- Keeps a keyed pinion from sliding off a servo motor's shaft in a robot's arm.
- Datum: the pinion's free end, on the shaft's axis.
- Pinion: bore 14 mm; its keyway, 5 mm wide, reaches 9.3 mm from the axis. The key's top lies at 9.0 mm.
- The shaft ends 1 mm inside the pinion and has an M5 thread, 13 mm deep.
- A wall stands 8.5 mm beyond the datum. The mating gear's teeth come within 19.5 mm of the axis.
- Frequent starts and reversals, in grease.
- 300 a year.

The washer must press on the pinion, not on the shaft. Because the shaft ends 1 mm inside the pinion, a plain flat face does this.

Its diameter follows from the bore. At 20 mm, with 0.4 mm chamfers, the flat face reaches 9.6 mm from the axis, which gives it a ring of over 2 mm on the pinion, broken only by the keyway. It stays well inside the mating gear's 19.5 mm.

A countersunk M5 screw keeps the head flush, so only the washer's 4.5 mm stands out and 4 mm remain to the wall. The sink takes 2.85 mm of that thickness and leaves 1.65 mm of straight hole. An M5 × 16 screw then has 10.5 mm in the shaft's thread.

It is turned from C45 bar.

The part in CadQuery (millimetres):

```python
"""J4 washer."""

import cadquery as cq

LEAD = 0.4
END_SCREW = 5
CLEAR = 5.5
SINK = 2.24 * END_SCREW  # for countersunk screws, ISO 10642
d, t = 20, 4.5  # diameter and thickness

# The turned blank, and its countersunk hole.
result = (
    cq.Workplane("XY")
    .circle(d / 2)
    .extrude(t)
    .edges("%CIRCLE")
    .chamfer(LEAD)
    .faces(">Z")
    .workplane(origin=(0, 0, t))
    .cskHole(CLEAR, SINK, 90)
)
```
